The front end of a 100 W servo motor holds the shaft's front bearing and fixes the motor to a machine, which has a 30 H7 register, M4 threads on a 46 mm circle at 45° and 225°, and room for a flange 40 mm square and 5 mm thick; z runs rearward from the machine's face. Behind it, at z = 5, comes a 40 mm square frame, whose corners at 45° and 225° are cut back to 12.2 mm from the axis in x and y for the heads of the M4 screws, with a 37 mm bore, two M3 tie screws on a 47.5 mm circle at 135° and 315° with their tips at z = 1, and a 1.5 mm earthing pin that stands 3 mm out at (−17.3, 13). The bearing, 22 mm outside, must slide between z = 0 and 6 behind a 1.2 mm wave washer and brings 132 N across, the shaft is 9.6 mm thick ahead of it, and potted coil ends reach z = 5 between radius 14.2 and 17.1, and z = 6 nearer the axis; we need 100,000 a year.

One piece has to line up the machine, the frame and the bearing, so I die-cast it in A380 and turn those three diameters. The pilot is 29.99 mm and 2.5 mm high. Round it the face steps back by 0.2 and then 0.1 mm, so that the flange seats on its rim, outside 36.2 mm.

At the rear a spigot of 36.97 mm enters the frame by 1.8 mm. The bearing's seat is 22.01 mm, which lets the ring slide, and it runs 1.2 mm further forward for the washer. Over about 4.6 mm of ring, 132 N gives 1.3 MPa. The shaft's hole is 10.4 mm, 0.4 mm clear all round.

A cored ring pocket goes down to z = 2.9. It leaves 2.1 mm of air before the coil ends and keeps the casting thin, with 3° of draft on its walls. The tie holes are tapped M3 right through. The pin's hole is 3.4 mm deep, so that the pin can't hold the joint open.

CAD program (FreeCAD, mm):

```python
"""Front bracket."""

import math
import FreeCAD as App
import Part
from FreeCAD import Vector

FLANGE = 40
FLANGE_T = 5
FLANGE_R = 3
PILOT_D = 29.99
PILOT_H = 2.5
UNDERCUT_D, UNDERCUT = 32, 0.2
FACE_STEP_D, FACE_STEP = 36.2, 0.1
MOUNT_PCD, MOUNT_D = 46, 4.5
TIE_PCD = 47.5
TIE_HOLE_D = 3.4
SHAFT_HOLE_D = 10.4
LEAD_IN = 0.3
FRAME_BORE = 37
SPIGOT_H, SPIGOT_PLAY = 1.8, 0.03
EARTH_PIN_AT = (-17.3, 13)
EARTH_PIN_D = 1.5
EARTH_PIN_OUT = 3
EARTH_PIN_ROOM = 0.4
CAST_DRAFT, CORE_DRAFT, CAST_R = 1, 3, 0.8
FRONT_FLOOR, FRONT_POCKET_R, FRONT_BOSS_R, FRONT_BOSS_END = 2.9, 17.6, 12.6, 5.2  # room for the coil ends
FRONT_BEARING = (10, 13.8, 14.3, 22, 6)  # 6900
FRONT_SEAT_PLAY = 0.01
WASHER_Z = -1.2


def polar(radius, angle):
    return radius * math.cos(math.radians(angle)), radius * math.sin(math.radians(angle))


def pair(radius, angle):
    return [polar(radius, angle), polar(radius, angle + 180)]


def slope(angle):
    return math.tan(math.radians(angle))


MOUNT_HOLES = pair(MOUNT_PCD / 2, 45)
TIE_HOLES = pair(TIE_PCD / 2, 135)


def rounded(corners):
    """A closed wire through corners (x, y) or (x, y, radius)."""
    points = [Vector(c[0], c[1], 0) for c in corners]
    stops = []
    for i, corner in enumerate(corners):
        point = points[i]
        if len(corner) == 2:
            stops.append([point])
            continue
        radius = corner[2]
        back = (points[i - 1] - point).normalize()
        ahead = (points[(i + 1) % len(points)] - point).normalize()
        half = back.getAngle(ahead) / 2
        setback = radius / math.tan(half)
        middle = (back + ahead).normalize() * (radius / math.sin(half) - radius)
        stops.append([point + back * setback, point + middle, point + ahead * setback])
    edges = []
    for stop, following in zip(stops, stops[1:] + stops[:1]):
        if len(stop) == 3:
            edges.append(Part.Arc(*stop).toShape())
        edges.append(Part.LineSegment(stop[-1], following[0]).toShape())
    return Part.Wire(edges)


def section(corners):
    """Half the section of a round piece, through corners (r, z)."""
    return Part.Face(rounded(corners)).rotated(Vector(0, 0, 0), Vector(1, 0, 0), 90)


def revolved(corners):
    return section(corners).revolve(Vector(0, 0, 0), Vector(0, 0, 1), 360)


def oblong(width, length, radius, z=0):
    x, y = width / 2, length / 2
    wire = rounded([(-x, -y, radius), (x, -y, radius), (x, y, radius), (-x, y, radius)])
    return wire.translated(Vector(0, 0, z))


def blind_hole(d, depth):
    """Section of a drilled blind hole, from z = 0 down."""
    return [(0, 0), (0, -depth - d / 2 / slope(59)), (d / 2, -depth), (d / 2, 0)]


def front_pocket(top):
    """The cast ring pocket that takes the front coil ends."""
    lean = slope(CORE_DRAFT)
    return [(FRONT_BOSS_R - (top - FRONT_BOSS_END) * lean, top), (FRONT_BOSS_R + (FRONT_BOSS_END - FRONT_FLOOR) * lean, FRONT_FLOOR, CAST_R),
            (FRONT_POCKET_R - (FLANGE_T + SPIGOT_H - FRONT_FLOOR) * lean, FRONT_FLOOR, CAST_R), (FRONT_POCKET_R + (top - FLANGE_T - SPIGOT_H) * lean, top)]


def face_steps():
    """The undercut round the pilot and the shallow step outside it, so that the machine's face seats on the flange's rim."""
    inner, outer = UNDERCUT_D / 2, FACE_STEP_D / 2
    return [(PILOT_D / 2, UNDERCUT), (inner - 3 * (UNDERCUT - FACE_STEP), UNDERCUT), (inner, FACE_STEP), (outer - 3 * FACE_STEP, FACE_STEP), (outer, 0)]


def earth_pin_hole(face, depth):
    """A hole for a spring pin in the joint face at z = face."""
    return revolved(blind_hole(EARTH_PIN_D, depth)).translated(Vector(*EARTH_PIN_AT, face))


spigot, top = (FRAME_BORE - SPIGOT_PLAY) / 2, FLANGE_T + SPIGOT_H
pilot, seat = PILOT_D / 2, (FRONT_BEARING[3] + FRONT_SEAT_PLAY) / 2

inset = FLANGE_T * slope(CAST_DRAFT)
bracket = Part.makeLoft([oblong(FLANGE, FLANGE, FLANGE_R),
                         oblong(FLANGE - 2 * inset, FLANGE - 2 * inset, FLANGE_R - inset, FLANGE_T)], True, True)
bracket = bracket.fuse(revolved([(0, -PILOT_H), (pilot - LEAD_IN, -PILOT_H), (pilot, LEAD_IN - PILOT_H), (pilot, 1), (spigot, 1), (spigot, top - LEAD_IN), (spigot - LEAD_IN, top), (0, top)])).removeSplitter()
bracket = bracket.cut(revolved([(pilot, 0), *face_steps()[::-1]]))
bracket = bracket.cut(revolved(front_pocket(top)))
# shaft hole and bearing seat
bracket = bracket.cut(revolved([(0, -PILOT_H), (SHAFT_HOLE_D / 2, -PILOT_H), (SHAFT_HOLE_D / 2, WASHER_Z), (seat, WASHER_Z), (seat, FRONT_BOSS_END - LEAD_IN), (seat + LEAD_IN, FRONT_BOSS_END),
                                (FRONT_BOSS_R + 1, FRONT_BOSS_END), (FRONT_BOSS_R + 1, top), (0, top)]))
for x, y in MOUNT_HOLES:
    bracket = bracket.cut(Part.makeCylinder(MOUNT_D / 2, FLANGE_T + 2, Vector(x, y, -1)))
for x, y in TIE_HOLES:
    bracket = bracket.cut(Part.makeCylinder(3 / 2, FLANGE_T + 2, Vector(x, y, -1)))  # M3
    bracket = bracket.cut(Part.makeCone(TIE_HOLE_D / 2, 3 / 2, (TIE_HOLE_D - 3) / 2, Vector(x, y, 0)))
bracket = bracket.cut(earth_pin_hole(FLANGE_T, EARTH_PIN_OUT + EARTH_PIN_ROOM))

result = bracket.removeSplitter()
Part.show(result)
```
